In a walking robot this part carries a limb joint's motion from a servo to the next bracket; at 14 a robot, 4,200 are needed a year. The servo has a driven horn at one end of its axis and a free disc at the other. Both are 20 mm across, 49 mm apart over their outer faces, with four M2 threads on a 14 mm circle; the horn's centre screw has a 7.5 mm collar. The free disc can be pushed in by 0.4 mm. The servo's case is 20 mm wide and reaches 9.5 mm from the axis one way and 31 mm the other. Plugs stand 2 mm out of its broad sides, with leads that bend away. The part swings up to 120° from the case's short end. The next bracket bolts on across the limb with four M2 screws on a 9.9 mm square, either centred or shifted 9.9 mm along the servo's axis. At each shoulder the part is instead screwed, centred, to the horn of a second such servo. The horn can stall at 1.47 N m.

Only the horn side drives, so the torque enters one cheek and twists the web on its way to the bolts. That sets the thickness. At the outer row of web holes 16.2 mm of width is left: 3 × 1470 / (16.2 × 2²) = 68 MPa in 2 mm sheet. In 1.5 mm it would be 121 MPa, and 5052-H32 yields in shear at about 110.

The piece is laser cut and both cheeks are bent up to 49 mm inside. Powder coat takes 0.1 mm of that; with the free disc pushed in, the cheeks still pass with 0.3 mm to spare, and the disc's screws then draw it out to its cheek. They are 21 mm wide with round ends, just covering the discs. Their 8 mm centre holes take the screw's collar as a pilot, and their M2 holes are 2.6 mm, because two bent walls must meet one servo. The web's inner face is 22 mm from the axis. At 90° that leaves 12 mm beside the case for plug and lead. Eight web holes serve both the centred and the shifted joint. The 8 mm hole in the web's middle takes the collar of the second horn's screw at the shoulder.

CAD program (OpenSCAD, mm):

```openscad
// Yoke.

$fn = 96;
eps = 0.01;

THICK = 2; // yokes, whose webs take a servo's stall torque in torsion
M2_CLEAR = 2.4;
M2_WIDE = 2.6; // in two bent cheeks that must both meet one servo's threads: room for the coat and the brake's scatter
DISC_FACE = 24.5;
DISC_CIRCLE = 14;
DISC_HOLES = [[DISC_CIRCLE / 2, 0], [0, DISC_CIRCLE / 2], [-DISC_CIRCLE / 2, 0], [0, -DISC_CIRCLE / 2]];
CHEEK = 21; // width of the web and of both cheeks
CENTRE_HOLE = 8;
YOKE_INSIDE = 2 * DISC_FACE;
YOKE_REACH = 24; // reach: from the axis to the outside of the web
WEB_PITCH = DISC_CIRCLE / sqrt(2); // the disc pattern, turned by 45 degrees
WEB_HOLES = [for (x = [-3, -1, 1, 3], y = [-1, 1]) [x * WEB_PITCH / 2, y * WEB_PITCH / 2]];

flat = YOKE_INSIDE - 2 * THICK;
rise = YOKE_REACH - 2 * THICK;

module holes(points, diameter = M2_CLEAR) {
    for (p = points)
        translate(p) circle(d = diameter);
}

// The area within a bend radius around both pivots, running out past the cheeks' ends
module within(radius) {
    offset(r = radius)
        translate([-CHEEK, -flat / 2]) square([CHEEK + rise, flat]);
}

// Web, bends and cheeks from the side; every inside bend radius is one thickness
module section() {
    difference() {
        within(2 * THICK);
        within(THICK);
    }
}

// The cheeks' outline and holes, seen along the axis
module cheek() {
    difference() {
        union() {
            circle(d = CHEEK);
            translate([0, -CHEEK / 2]) square([YOKE_REACH + 1, CHEEK]);
        }
        holes([[0, 0]], CENTRE_HOLE);
        holes(DISC_HOLES, M2_WIDE);
    }
}

difference() {
    intersection() {
        rotate([90, 0, 0])
            linear_extrude(CHEEK + 2, center = true) section();
        linear_extrude(YOKE_INSIDE + 2 * THICK + 2, center = true) cheek();
    }
    translate([YOKE_REACH - THICK - eps, 0, 0])
        rotate([0, 90, 0])
            linear_extrude(THICK + 2 * eps) {
                holes([[0, 0]], CENTRE_HOLE);
                holes(WEB_HOLES);
            }
}
```
